The carriage of a lift trails a 3 mm cable in a hanging loop. This part hangs from the carriage's flat underside and backs the cable, to steady the loop.

Origin: midway between two M3 threads in that underside, 11 mm apart along x; y points away from the loop, z down. The cable comes straight down at x = −9, y = −16.5. A connector on it, 6.5 mm across and centred at y = −17.25, occupies z = 8 to 52. Below that a P-clip must hold the cable: its base lies at y = −14, and its M3 screw is 6 mm from the cable toward +x. With the carriage at its lowest, the cable's straight run ends at z = 124, and it should be backed that far.

A hand may catch the lower end with 10 N; it shouldn't give by more than 2 mm. Dry, clean air, 200 pieces yearly.

An L bent from one strip of 5052 sheet does this with a single fold; 5052 takes the bend without cracking. The foot is 22 mm long and the leg 145 mm, so with the carriage at its lowest the leg backs the whole straight run with about 20 mm to spare.

Stiffness sets the thickness. At 4 mm thick and 22 mm wide, 10 N at the end bends the leg by 10 × 141³ / (3 × 70,000 × 117) = 1.1 mm. At 2 mm it would be eight times as much.

The inside radius equals the thickness. The foot's two 3.4 mm holes are 14 mm from the leg's outer face, so the screw heads sit on flat metal beyond the bend. The clip's M3 thread is 66 mm down, below the connector, and takes any pull before it reaches the contacts. The foot's holes are drilled after bending, which could otherwise pull them oval.

The part in build123d (millimetres):

```python
"""Cable strip.

The axes point as in the brief, z down, but y = 0 is the leg's outer face, which is y = -14 in the brief."""

from build123d import *

CLEAR = {3: 3.4, 4: 4.5, 5: 5.5}  # ISO 273 clearance holes
STRIP_W = 22
STRIP_L = 145
STRIP_T = 4
STRIP_FOOT, STRIP_HOLES = 22, [(-5.5, 14), (5.5, 14)]
STRIP_CLIP = (-3, 66)
HIGH = (Align.CENTER, Align.CENTER, Align.MAX)


def above(points, z):
    """Hole places on a face that looks up."""
    return Locations(*[Pos(x, y, z) for x, y in points])


def bore(d, depth, lead_in=0):
    """A flat-bottomed hole at the current places."""
    Cylinder(d / 2, depth, align=HIGH, mode=Mode.SUBTRACT)
    if lead_in:
        Cone(d / 2, d / 2 + lead_in, lead_in, align=HIGH, mode=Mode.SUBTRACT)


t = STRIP_T
with BuildPart() as strip:
    with BuildSketch(Plane.YZ) as section:
        Polygon((0, 0), (STRIP_FOOT, 0), (STRIP_FOOT, t), (t, t), (t, STRIP_L), (0, STRIP_L), align=None)
        fillet(section.vertices().sort_by_distance((t, t, 0))[0], t)
        fillet(section.vertices().sort_by_distance((0, 0, 0))[0], 2 * t)
    extrude(amount=STRIP_W / 2, both=True)
    with above(STRIP_HOLES, t):
        bore(CLEAR[3], t)
    with Locations(Plane.XZ), Locations(STRIP_CLIP):
        bore(3, t)

result = strip.part
```
